A survey aircraft stands on two retracting legs. This part joins the swinging socket at the top of a leg to the tee that holds its skid. Heights are from the part's lower end.
- Tee and socket both have 25.06 mm bores, 43 mm and 39 mm deep. Their floors are 382 mm apart.
- In each, an 8 mm spring button of the kind made for 25 mm tube stands out from inside, 20 mm from the floor. The upper one points outward. The tee may be fitted either way round, so the lower one points outward or inward.
- A guard has a 3 mm peg that enters the outer side at 294 mm.
- A spring's collar clamps round it at 203 mm.
- Landing: 550 N upward on the skid, whose axis lies 15 mm below the lower end. The leg leans 22° outward, and the floor may be slippery.
- Wet grass and grit; 4,000 a year.

The bores and the buttons call for a round 25 mm tube, so what remains to settle is material and wall.

On a slippery floor nothing holds the foot sideways, and the landing bends the tube most at the socket's mouth, 358 mm up the leg from the skid's axis: 550 N × 358 × sin 22° = 74 N m. A 1 mm wall has a section modulus of 435 mm³, which gives 170 MPa. Drawn 7075-T6 yields near 500 MPa, so it also survives a worse landing, and it weighs only about 80 g.

It is sawn to 382 mm and drilled in one jig. The 8.1 mm button holes lie inside tee and socket, away from the highest bending. The lower one goes through both walls, so the tee can face either way. The guard's 3.1 mm hole is in the outer wall only, which a landing puts in compression. The tube is anodised all over against wet grass.

The model, in CadQuery:

```python
"""Leg tube. Its lower hole goes right through, so that the tee fits either way round."""

import cadquery as cq

LEG_WALL = 1
BOND = 0.1  # play of a bonded round seat
LEG_L = 463
LEG_D = 25
LEG_SOCKET_FLOOR = 66
SNAP_HOLE = 8.1
SNAP_FROM_END = 20
TEE_FLOOR = 15
GUARD_DOWN = 161
GUARD_PEG_D = 3
GUARD_PEG_Z = 7
LEG_TUBE_L = LEG_L - LEG_SOCKET_FLOOR - TEE_FLOOR
GUARD_HOLE_Z = LEG_L - TEE_FLOOR - GUARD_DOWN + GUARD_PEG_Z


def tube(d, wall, length):
    return cq.Workplane("XY").circle(d / 2).circle(d / 2 - wall).extrude(length)


def drill(d, z, both=False):
    """A cutter from the tube's axis out through its +Y side, or through both sides."""
    return cq.Workplane("XZ", origin=(0, 0, z)).circle(d / 2).extrude(-LEG_D, both=both)


leg = (
    tube(LEG_D, LEG_WALL, LEG_TUBE_L)
    .cut(drill(SNAP_HOLE, SNAP_FROM_END, both=True))
    .cut(drill(SNAP_HOLE, LEG_TUBE_L - SNAP_FROM_END))
    .cut(drill(GUARD_PEG_D + BOND, GUARD_HOLE_Z))
)

result = leg
```
